A toy robot's dark face plate fills an opening in the front of its domed helmet and frames two glowing eyes. Measured from the dome's centre, the dome's outer radius is 19.1 mm and its wall 1.5 mm; the opening is a circle of 14.3 mm radius cut off level 0.7 mm above centre, with 2.8 mm corner radii, and two 1.5 mm pegs on the helmet point rearward at 4.6 mm to each side and 2.4 mm down, from pads 15.05 mm forward. Behind it a light guide brings up rings, 5.75 mm to each side and 7.4 mm up, of 5.3 mm outside and 3.4 mm inside diameter, split left and right by 0.7 mm gaps; these sizes hold 10 mm forward, and from there the rings taper toward the front by 0.7 degrees on every side; between them it has a 1.6 mm hole with its rear face 13.6 mm forward. Nothing may reach back beyond 7.3 mm forward of centre. Yearly need: 200,000.

Prised from outside, the plate must not come out, so it goes in from behind and a 1.1 mm thick flange laps 1 mm behind the helmet's wall. The middle fills the opening flush with the dome and is 1.45 mm thick. Dark ABS, moulded, hides what lies behind without paint.

The eye slots are straight, and 0.05 mm larger on every side than the light guide's rings are 10 mm forward; as the rings taper, the gap in the slots is 0.09 to 0.15 mm. Each ring is interrupted by two bridges 0.6 mm high, because without them the disc in the middle of each eye would have nothing to hold it.

Two lugs below the opening, 1.1 mm thick with 1.6 mm holes, drop over the helmet's pegs. A 1.5 mm peg on the plate's own back, midway between the eyes, takes the light guide and is formed into a head by heat. All of this faces forward or back, so a plain two-part mould makes it.

CAD program (build123d, mm):

```python
"""Visor. The origin lies 56 mm below the dome's centre; z is up and the front is toward -y.
It is drawn as fitted, with the head formed on the light guide's peg; for the mould, staked must be False."""

import math
from build123d import *

WALL = 1.5  # shells
RIB = 1.1  # ribs, lugs and flanges
DRAFT = 0.7  # degrees
SEAT = 0.05  # gap on each side of a piece that lies still in another
FAR = 50  # length of a cut that goes right through
BOSS_D = 3.6
STAKE_D, STAKE_HEAD_D, STAKE_HEAD_H = 1.5, 2.6, 0.6
HELMET_R, HELMET_Z = 19.1, 56  # the dome and the height of its centre
VISOR_R = 14.3
VISOR_LOW = 56.7
VISOR_CORNER = 2.8
EYE_X, EYE_Z, EYE_D, EYE_RING, EYE_BRIDGE = 5.75, 63.4, 5.2, 0.85, 0.8
VISOR_STAKES, VISOR_LUG_Y, VISOR_FLANGE, VISOR_BACK_Y = [(-4.6, 53.6), (4.6, 53.6)], -15, 1, -7.4
LENS_BACK_Y = -13.6


def tan(angle):
    return math.tan(math.radians(angle))


def at_y(y):
    """Sketch plane with the robot's x and z; it faces the front."""
    return Plane.XZ.offset(-y)


def rod(root, tip, d, draft=0.0):
    """A round post or core pin, d across at its tip and thicker toward its root by the draft."""
    way = Vector(tip) - Vector(root)
    plane = Plane(root, z_dir=way)
    return Solid.make_cone(d / 2 + way.length * tan(draft), d / 2, way.length, plane) if draft else Solid.make_cylinder(d / 2, way.length, plane)


def block(xs, ys, zs, narrows=None, draft=DRAFT):
    """A block between two x, two y and two z; with a direction, it has that size at its root and narrows that way."""
    (x0, x1), (y0, y1), (z0, z1) = sorted(xs), sorted(ys), sorted(zs)
    box = Solid.make_box(x1 - x0, y1 - y0, z1 - z0, Plane((x0, y0, z0)))
    if not narrows:
        return box
    faces = box.faces().sort_by(Axis((0, 0, 0), narrows))
    return Solid.extrude_taper(-faces[0], faces[-1].center() - faces[0].center(), draft)


def both(size):
    return -size, size


def ball(r, z=HELMET_Z):
    return Solid.make_sphere(r, Plane((0, 0, z), x_dir=(0, 0, -1), z_dir=(1, 0, 0)))


def prism(sketch, plane, length, draft=0.0):
    with BuildPart() as solid:
        with BuildSketch(plane):
            add(sketch)
        extrude(amount=length, taper=draft)
    return solid.part


def stake(root, face, staked):
    """A peg that ends in a head on the face; as moulded it is plain, and longer by the head's volume."""
    way, spare = (Vector(face) - Vector(root)).normalized(), STAKE_HEAD_H * (STAKE_HEAD_D / STAKE_D) ** 2
    if staked:
        return rod(root, face, STAKE_D, DRAFT) + rod(face, Vector(face) + way * STAKE_HEAD_H, STAKE_HEAD_D)
    return rod(root, Vector(face) + way * spare, STAKE_D - 2 * spare * tan(DRAFT), DRAFT)


def visor_outline(grow=0.0):
    with BuildSketch() as outline:
        with Locations((0, HELMET_Z)):
            Circle(VISOR_R + grow)
        with Locations((0, VISOR_LOW - grow)):
            Rectangle(FAR, FAR, align=(Align.CENTER, Align.MIN), mode=Mode.INTERSECT)
        fillet(outline.vertices().group_by(Axis.Y)[0], VISOR_CORNER + grow)
    return outline.sketch


def visor_plug(grow=0.0):
    """The visor's outline, drawn through the helmet's wall with draft."""
    return prism(visor_outline(grow + 0.1), at_y(-5), HELMET_R, DRAFT)


def eye_rings(grow=0.0):
    with BuildSketch() as rings:
        with Locations((-EYE_X, EYE_Z), (EYE_X, EYE_Z)):
            Circle(EYE_D / 2 + grow)
            Circle(EYE_D / 2 - EYE_RING - grow, mode=Mode.SUBTRACT)
            Rectangle(EYE_D + 1, EYE_BRIDGE - 2 * grow, mode=Mode.SUBTRACT)
    return rings.sketch


staked = True

inner = HELMET_R - WALL
with BuildPart() as visor:
    add(visor_plug(-2 * SEAT) & ball(HELMET_R))
    add(visor_plug(VISOR_FLANGE) & ball(inner - SEAT))  # flange behind the helmet's wall
    add(block(both(FAR), (VISOR_BACK_Y, FAR), (0, 80)), mode=Mode.SUBTRACT)
    add(ball(inner - RIB - SEAT), mode=Mode.SUBTRACT)
    add(visor_plug(-1.3) & ball(inner + SEAT), mode=Mode.SUBTRACT)
    for x, z in VISOR_STAKES:  # lugs
        with BuildSketch(at_y(VISOR_LUG_Y + RIB)):
            with Locations((x, z)):
                Circle(BOSS_D / 2)
                Rectangle(BOSS_D, VISOR_LOW + 0.2 - z, align=(Align.CENTER, Align.MIN))
        extrude(amount=RIB)
        add(block((x - BOSS_D / 2, x + BOSS_D / 2), (-HELMET_R, VISOR_LUG_Y + 0.5), (VISOR_LOW - 1, VISOR_LOW + 0.2)) & ball(inner - RIB / 2))
        add(rod((x, -HELMET_R, z), (x, 0, z), STAKE_D + 2 * SEAT), mode=Mode.SUBTRACT)
    add(prism(eye_rings(2 * SEAT), at_y(0), HELMET_R + 1), mode=Mode.SUBTRACT)
    add(stake((0, LENS_BACK_Y - 3.2, EYE_Z), (0, LENS_BACK_Y, EYE_Z), staked))  # holds the eye lens

result = visor.part
```
